Between a launcher's housing and its hopper wall sits this piece, 20,000 a year; heights are from the housing's top, a ring of radius 64.5 to 75.3 with 2.3 mm pilots at radius 68.5 at 20°, 160°, 200° and 340° and 2.7 mm pegs at 35° and 215°. Inside hangs the feeder's floor, lowered in from above, 107.5 mm in radius at height 66, with cups for 6.2 mm bosses at height 44, radius 86, at 45°, 135°, 215° and 325°, for ST2.9 screws, each bearing 27 N when someone leans on it. Its drop tube has to stand over a chute in the housing, at radius 40 at 90°. The hopper wall is four panels of inside radius 113, standing on a ledge at height 74.5 that reaches in to 111, and reaching down outside this piece to height 63; in the middle of each, at 0°, 90°, 180° and 270°, in a gap 20.5 mm wide, hangs a springy tab 13 mm wide and 1.3 mm thick, outside radius 115, with a barb to 116 whose upper edge is at 65.8, and a 2 mm rib above it that reaches 117.8.

The piece has to open from 75 to 113 mm radius in 74.5 mm of height. I draw it as a 2 mm ABS wall: a short neck, a cove of 32 mm radius, a cone leaning 47° and a belly of 67 mm radius. It widens all the way up, so it leaves the mould in one pull.

At the bottom an inward ring, 2 mm thick, takes the screws and pegs. The screws repeat after half a turn. Pegs at 35° and 215° do so too, and would let the piece go on the wrong way round, where its bosses put the floor's drop tube opposite the chute. So the second peg hole is at 225°, and I ask the housing's designer to move the peg at 215° by the same 10°. Turned half round, the piece then meets both pegs 11.9 mm beside its holes and can't seat. With the peg still at 215° it can't seat either way round, so the peg must move before this piece is made. Four bosses stand up from the cone to height 44 and carry the feeder's floor from below, so the 27 N presses on them and does not pull on screws.

Each tab gets a loop outside the rim: cheeks 14.3 mm apart, and a bar 1.8 mm thick at radius 115.2. The bar's underside is at 66, so the barb snaps in 0.2 mm below it. A 2.4 mm notch in the bar takes the rib and centres the panel. The loops are open upward and downward and need no slides.

The part in build123d (millimetres):

```python
"""Funnel. Z counts from the table; the housing's top, from which the brief counts, is at Z 222 (WAIST_Z)."""

from functools import cache
from math import cos, radians, sin, tan
from build123d import *

WALL = 2
DRAFT, FINE_DRAFT = 1, 0.6  # on walls; on core pins, ribs and seats
CORNER_R = WALL / 2
PLAY = 0.2
PILOT, CLEAR, BOSS = 2.3, 3.3, 6.2  # for ST2.9 thread-forming screws
PILOT_DEPTH = 9
WAIST_R, WAIST_Z, SEAM = 75.3, 222, 0.4
WAIST_BORE, WAIST_SCREW_AT = 64.5, 68.5  # radii
WAIST_SCREW_ANGLES, WAIST_PEG_ANGLES, PEG = (20, 160, 200, 340), (35, 225), 3  # pegs not opposite, so that the funnel seats one way round only
FUNNEL_NECK, FUNNEL_NECK_LEAN = 8, 5
FUNNEL_COVE, FUNNEL_LEAN, FUNNEL_CONE, FUNNEL_BELLY = 32, 47, 8, 67
RIM_Z = 296.5
LOOP_W, LOOP_H, LOOP_CHEEK, LOOP_BAR, LOOP_OUT = 19.5, 8.5, 2.6, 1.8, 118.2
HOPPER_R = 115
TAB_RIB = 2
TAB_RIB_ZS = (293.5, 302)
FLOOR_Z = 245
DISH_SCREW_AT, DISH_SEAT = 86, 266
DISH_SCREW_ANGLES = (45, 135, 215, 325)  # uneven, so that the floor seats only with its drop tube over the chute
BASE = (Align.CENTER, Align.CENTER, Align.MIN)


def polar(radius, *angles):
    return [(radius * cos(radians(a)), radius * sin(radians(a))) for a in angles]


WAIST_SCREWS = polar(WAIST_SCREW_AT, *WAIST_SCREW_ANGLES)
DISH_SCREWS = polar(DISH_SCREW_AT, *DISH_SCREW_ANGLES)


def pin(d, root, tip, draft=DRAFT, mode=Mode.ADD):
    """A round boss, or a cored hole, along Z: d across at its tip and wider toward its root."""
    height = abs(tip - root)
    with Locations(Location((0, 0, root), (0 if tip > root else 180, 0, 0))):
        if draft:
            Cone(d / 2 + height * tan(radians(draft)), d / 2, height, align=BASE, mode=mode)
        else:
            Cylinder(d / 2, height, align=BASE, mode=mode)


def hole(d, start, end):
    pin(d, start, end, 0, Mode.SUBTRACT)


def pilot(d, mouth, end, mode=Mode.SUBTRACT):
    """A deep cored hole, d across at its mouth."""
    pin(d - 2 * abs(end - mouth) * tan(radians(FINE_DRAFT)), mouth, end, FINE_DRAFT, mode)


def prism(outline, root, tip, draft=DRAFT, mode=Mode.ADD, tip_r=0):
    """An outline drawn along Z: true to size at its root and narrower toward its tip, whose edges may be rounded."""
    face = outline.face().moved(Pos(0, 0, root))
    face = face if (tip - root) * face.normal_at().Z > 0 else -face
    solid = Solid.extrude_taper(face, (0, 0, tip - root), draft) if draft else Solid.extrude(face, (0, 0, tip - root))
    if tip_r:
        solid = solid.fillet(tip_r, level(solid.edges(), tip))
    add(solid, mode=mode)


def level(edges, z):
    """Those of the edges that lie at a height."""
    return edges.filter_by_position(Axis.Z, z - 0.01, z + 0.01)


def oblong(width, length, x=0, y=0, corner=0):
    with BuildSketch() as outline:
        with Locations((x, y)):
            RectangleRounded(width, length, corner) if corner else Rectangle(width, length)
    return outline.sketch


def funnel_form(inset):
    """The funnel's outer form, or what lies inset within it: neck, cove, cone and belly."""
    lean = radians(FUNNEL_NECK_LEAN)
    with BuildPart() as form:
        with BuildSketch(Plane.XZ):
            with BuildLine():
                neck = PolarLine((WAIST_R - inset * cos(lean), WAIST_Z + inset * sin(lean)), FUNNEL_NECK, 90 - FUNNEL_NECK_LEAN)
                cove = JernArc(neck @ 1, neck % 1, FUNNEL_COVE + inset, FUNNEL_NECK_LEAN - FUNNEL_LEAN)
                cone = PolarLine(cove @ 1, FUNNEL_CONE, 90 - FUNNEL_LEAN)
                belly = JernArc(cone @ 1, cone % 1, FUNNEL_BELLY - inset, FUNNEL_LEAN - FUNNEL_NECK_LEAN)
                Polyline(belly @ 1, (0, (belly @ 1).Y), (0, (neck @ 0).Y), neck @ 0)
            make_face()
            with Locations((0, WAIST_Z + inset)):
                Rectangle(HOPPER_R + 5, RIM_Z - WAIST_Z, align=Align.MIN, mode=Mode.INTERSECT)
        revolve(axis=Axis.Z)
    return form.part


@cache
def funnel_room():
    with BuildPart() as room:
        add(funnel_form(WALL))
        fillet(level(room.edges(), WAIST_Z + WALL), CORNER_R)
        pin(2 * WAIST_BORE, WAIST_Z + WALL, WAIST_Z, 0)
        with Locations(*DISH_SCREWS):
            pin(BOSS, FLOOR_Z, DISH_SEAT, mode=Mode.SUBTRACT)
            pilot(PILOT, DISH_SEAT, DISH_SEAT - PILOT_DEPTH - 2, Mode.ADD)
    return room.part


@cache
def make_funnel():
    loop_z, bar_in = RIM_Z - LOOP_H, HOPPER_R + PLAY
    with BuildPart() as loop:  # takes a panel's tab
        for way in (-1, 1):
            prism(oblong(LOOP_CHEEK, 10, way * (LOOP_W - LOOP_CHEEK) / 2, 5 - LOOP_OUT), RIM_Z, loop_z)
        prism(oblong(LOOP_W - LOOP_CHEEK, LOOP_BAR, 0, -bar_in - LOOP_BAR / 2), RIM_Z, loop_z, FINE_DRAFT)
        prism(oblong(TAB_RIB + 2 * PLAY, 4, 0, -bar_in - 1), RIM_Z, TAB_RIB_ZS[0] - PLAY, mode=Mode.SUBTRACT)
    with BuildPart() as funnel:
        add(funnel_form(0))
        chamfer(funnel.edges().filter_by(GeomType.CIRCLE).sort_by(Axis.Z)[0], SEAM)
        with PolarLocations(0, 4):
            add(loop.part)
        add(funnel_room(), mode=Mode.SUBTRACT)
        with Locations(*WAIST_SCREWS):
            hole(CLEAR, WAIST_Z, WAIST_Z + WALL)
        with Locations(*polar(WAIST_SCREW_AT, *WAIST_PEG_ANGLES)):
            hole(PEG + PLAY, WAIST_Z, WAIST_Z + WALL)
    return funnel.part


result = make_funnel()
```
